A turning fixture is locked by a hand lever on top of its round housing. This part carries the lever's two side cheeks. Origin on the housing's axis; x right, z up, seen along the axis.

- Housing: steel, 100 mm across, to be welded to.
- Cheeks: 6 mm steel, one on each side of this part, their feet at z = 72. Two M5 screws run through all three at (54.5, 81) and (53.0, 95).
- The cheeks hold the lever's pivot at (46, 162). The lever between them is 14 mm thick and must swing freely.
- A boss 32 mm across stands upright at x = 0, up to z = 108.
- Loads at the pivot: 750 N down, 200 N sideways.
- Coated with the housing. 50 a year.

The lug is also the spacer between the cheeks. At 15 mm thick it gives the 14 mm lever half a millimetre on each side.

Its foot follows the housing's 50 mm radius from z = 4 to about z = 42, which leaves some 45 mm of weld on each face. From there it narrows until z = 72, and goes on as a post 21 mm wide, from x = 42 to 63, which stays 26 mm clear of the boss. It ends 8 mm above the upper screw, well under the lever.

The sideways push is the hard case. At the lower hole it gives 200 × 81 = 16.2 N m on a net section of 15.5 × 15 mm, about 28 MPa, which is easy for S235.

All of this is a flat outline, so it is laser-cut from plate. The two 5.5 mm holes are drilled, and the part is tumbled and then welded and coated with the housing.

CAD program (OpenSCAD, mm):

```openscad
// Lever lug.

$fn = 240;

PLATE_T = 15;
HOUSING_D = 100;
LEVER_Z = 162;
LEVER_X = 46;
POST_FOOT = 72;
POST_LEAN = 6;
LUG_X = 63;
POST_HOLES = [for (z = [81, 95]) [LEVER_X + (LEVER_Z - z) * tan(POST_LEAN), z]];
CLEAR_5 = 5.5;  // clearance hole for M5

r = HOUSING_D / 2;
top = POST_HOLES[1][1] + 8;

module profile() {
    difference() {
        polygon([
            [20, 25],
            [LUG_X - 15, 4],
            [LUG_X, 4],
            [LUG_X, top],
            [LUG_X - 21, top],
            [LUG_X - 21, POST_FOOT]
        ]);
        circle(r);
        for (p = POST_HOLES)
            translate(p) circle(d = CLEAR_5);
    }
}

rotate([90, 0, 0])
    linear_extrude(PLATE_T, center = true)
        profile();
```
